The nut of a laser marker's lift pushes the head up through four rods. This part joins nut and rods inside the column.

- Datum: the lead screw's axis; y rear, z up.
- Column: 72 × 30 mm inside; the part mustn't rub on it.
- Travel: 90 mm, between two fixed blocks 108 mm apart, with some overtravel at both ends.
- Nut: flange 22 × 3.5 mm, barrel 10.2 mm upward, four screw holes on a 16 mm circle.
- Rods: 7.96 mm, at x ±27, y ±7.5, each with a 3 mm cross hole along y.
- Load: 45 N of head weight; 150 N if the drive stalls.
- Limit switches: levers at y -10, the lower at x -18.5, the upper at x -9.5. Each trip point must be adjustable.
- Passing through: a fixed 6 mm conduit at x -17.5, y 3. An 8 mm cable tube at x 18.5, y 0 travels with this part.
- A rubber plug in the rear wall reaches in to y 13.5, 9 mm wide.
- Output: 1,000 a year.

This is a connecting block, guided only by its rods. I mill it from 6061-T6 at 70.8 × 28.8 mm, which leaves 0.6 mm to the column all round. Its height of 15 mm leaves 108 - 90 - 15 = 3 mm, shared as overtravel between the two ends.

The nut's flange sits in a recess from below. It therefore pushes the block up directly, and its screws take thrust only when it pulls down. The recess is 5.5 mm deep and hides the flange and the 1.65 mm screw heads, so neither sticks out towards the lower block.

On each side, one 3 mm hole runs from front to rear at mid-height through both rods. Spring pins driven in from both faces lock them. If the rods share the load evenly, a stalled drive puts 150 / 4 = 38 N on each pin.

Two M3 threads take set screws that trip the switches and can be turned to adjust them. The conduit has a 7 mm hole and the cable tube a close 8.1 mm one. A shallow groove at the rear clears the plug.

The part in CadQuery (millimetres):

```python
"""Carriage."""

import math
import cadquery as cq

SIDES = (1, -1)
COL_W = 76
COL_D = 34
COL_WALL = 2
BLOCK_PLAY = 0.3  # in the unmachined tube
BLOCK_W, BLOCK_D, BLOCK_R = COL_W - 2 * COL_WALL - BLOCK_PLAY, COL_D - 2 * COL_WALL - BLOCK_PLAY, 2
ROD_D = 8
ROD_X = 27
ROD_Y = 7.5
RODS = [(a * ROD_X, b * ROD_Y) for a in SIDES for b in SIDES]
CABLE_X = 18.5
MID_Z, MID_H = 175, 23  # bearing block
TOP_Z = 306  # guide block
LIFT = (0, 90)  # from the focus on the bare plate upward
OVERTRAVEL = 1.5  # from each limit switch's trip to the block
CARRIAGE_Z = MID_Z + MID_H + OVERTRAVEL - LIFT[0]
CARRIAGE_H = TOP_Z - OVERTRAVEL - LIFT[1] - CARRIAGE_Z
NUT_CIRCLE = 16
NUT_SINK = 5.5
NUT_SEAT = 22.5
NUT_WAY = 10.5
TUBE_WAYS = {"carriage": 8.1, "guide": 8.5, "free": 9}  # holes for the cable tube
NUT_HOLES = [(a * NUT_CIRCLE / math.sqrt(8), b * NUT_CIRCLE / math.sqrt(8)) for a in SIDES for b in SIDES]
LIMIT_X = -14
STRIKERS = [(LIMIT_X - s * 4.5, -10) for s in SIDES]
CONDUIT_AT = (-17.5, 3)
CONDUIT_WAY = 7
GREASE_RELIEF = (12, 13)
CROSS_D = 3  # nominal diameter: that of the drilled hole


def column_block(high, inset=0):
    return (
        cq.Workplane("XY")
        .box(BLOCK_W - 2 * inset, BLOCK_D - 2 * inset, high, centered=(True, True, False))
        .edges("|Z")
        .fillet(BLOCK_R)
    )


nut_seat = cq.Workplane("XY").circle(NUT_SEAT / 2).extrude(NUT_SINK)
grease_relief = (
    cq.Workplane("XY", origin=(0, GREASE_RELIEF[1], 0))
    .box(GREASE_RELIEF[0], BLOCK_D - GREASE_RELIEF[1], CARRIAGE_H, centered=(True, False, False))
)
cross_holes = (
    cq.Workplane("XZ")
    .pushPoints([(s * ROD_X, CARRIAGE_H / 2) for s in SIDES])
    .circle(CROSS_D / 2)
    .extrude(BLOCK_D / 2, both=True)
)

carriage = (
    column_block(CARRIAGE_H, 0.45)
    .cut(nut_seat)
    .faces(">Z")
    .workplane(origin=(0, 0, 0))
    .pushPoints([(0, 0)])
    .hole(NUT_WAY)
    .pushPoints(NUT_HOLES + STRIKERS)
    .hole(3)
    .pushPoints(RODS)
    .hole(ROD_D)
    .pushPoints([(CABLE_X, 0)])
    .hole(TUBE_WAYS["carriage"])
    .pushPoints([CONDUIT_AT])
    .hole(CONDUIT_WAY)
    .cut(grease_relief)
    .cut(cross_holes)
)

result = carriage
```
